Needed: the crank that turns a motor shaft's rotation into a 20 mm piston stroke in a dry vacuum pump. It goes on the shaft's end after the housing is closed. Distances run outward from the shaft's shoulder.
- Shaft seat: 11.98 mm diameter. A flat, 5 mm from the axis, is centred at 23 mm and is 14 mm long.
- Rod bearing: 35 x 62 x 14 mm, centred at 7.5 mm. Its inner ring's shoulder is 43.6 mm in diameter.
- The bearing's centre runs 10 mm off the shaft's axis.
- A fan starts at 34.5 mm. The housing leaves a 64 mm radius free, with a hole for a key at 23 mm.
- Piston load 490 N, torque 4.3 N m, 1,400 rpm.
- The turning mass of bearing and rod must be opposed.
- 20,000 a year.

Journal, collar and counterweight stack up along the shaft with no undercut, so one pressing in sintered steel forms all three levels. The bearing journal is then ground to 35.01 mm for a press fit.

The journal must surround the 12 mm bore at a 10 mm throw: 17.5 - 10 - 6 leaves 1.5 mm at the thinnest point. That wall is the part's weak spot, so the shaft is held elsewhere.

The 41 mm collar stops the bearing at 14.5 mm and stays below the inner ring's 43.6 mm shoulder, clear of the seal. Beyond it lies a half disc of 44 mm radius and 13 mm thickness, opposite the throw, to balance bearing and rod.

An M6 thread runs through the thick side of the collar to the shaft's flat, 23 mm from the shoulder and in line with the key hole. It has 24.5 mm of metal, so a long set screw stays below the surface.

The part in OpenSCAD (millimetres):

```openscad
// Eccentric.

$fn = 192;

CYLINDER_X = 77;
BIG_BORE = 35;
BIG_W = 14;
CRANK_SEAT = 12;
THROW = 10;
COLLAR_D = 41;
WEIGHT_R = 44;
WEIGHT_T = 13;
ECCENTRIC_X = 69.5;
SET_SCREW_X = 92.5;
SET_SCREW_D = 6;
FILLET_R = 3;
eps = 0.01;

collar = CYLINDER_X + BIG_W / 2 - ECCENTRIC_X;
weight = SET_SCREW_X - WEIGHT_T / 2 - ECCENTRIC_X;

// Half disc with its two outer corners rounded.
module half_disc() {
    offset(r = FILLET_R) offset(delta = -FILLET_R)
        difference() {
            circle(r = WEIGHT_R);
            translate([-WEIGHT_R - eps, 0])
                square([2 * (WEIGHT_R + eps), WEIGHT_R + eps]);
        }
}

// Counterweight and collar, with fillets where they meet.
module plan() {
    offset(r = -FILLET_R) offset(delta = FILLET_R)
        union() {
            half_disc();
            translate([0, THROW]) circle(d = COLLAR_D);
        }
}

// Journal, collar and counterweight along z, thrown toward +y.
module eccentric_blank() {
    difference() {
        union() {
            translate([0, 0, weight]) linear_extrude(WEIGHT_T) plan();
            translate([0, THROW, collar])
                cylinder(d = COLLAR_D, h = weight - collar);
            translate([0, THROW, 0])
                cylinder(d = BIG_BORE + 0.01, h = collar + eps);
        }
        translate([0, 0, -eps])
            cylinder(d = CRANK_SEAT, h = weight + WEIGHT_T + 2 * eps);
    }
}

difference() {
    eccentric_blank();
    // Set screw, from the bore out through the collar side.
    translate([0, 0, SET_SCREW_X - ECCENTRIC_X])
        rotate([-90, 0, 0]) cylinder(d = SET_SCREW_D, h = COLLAR_D);
}
```
